Set on the screen of a magnetic drawing board, a child's hand stamp has to print a ring in one touch, and this is the magnet that does it. It sits in a groove 1.3 mm deep in the flat underside of a round plastic plate, 29.2 mm across, and must touch the screen before the plate does; the powder to be raised lies up to 1.6 mm behind the screen's surface. When stowed, the stamp rests with the magnet on a ring about 22 mm across and 1 mm wide. Production is 200,000 a year at toy prices.

A flat ring prints its own shape, so the magnet is simply the picture. Rubber-bonded ferrite sheet, magnetised through its thickness, is cheap, does not chip and can be bought self-adhesive. It is cut on a steel-rule die.

The outside is 25 mm, which leaves 2.1 mm all round for 0.2 mm of clearance and the groove's wall. The band is 3.5 mm wide: it gives a bold line, keeps above the 3 mm that the die wants, and covers the stowing ring. A thickness of 1.5 mm in the 1.3 mm groove leaves 0.2 mm standing out to touch the screen. I estimate 130 gauss behind the panel, still to be tested on a filled screen.

CAD program (CadQuery, mm):

```python
"""Round magnet."""

import cadquery as cq

PAD_W = 25
PAD_BAND = 3.5
PAD_T = 1.5


magnet = (
    cq.Workplane("XY")
    .circle(PAD_W / 2)
    .circle(PAD_W / 2 - PAD_BAND)
    .extrude(PAD_T)
)

result = magnet
```
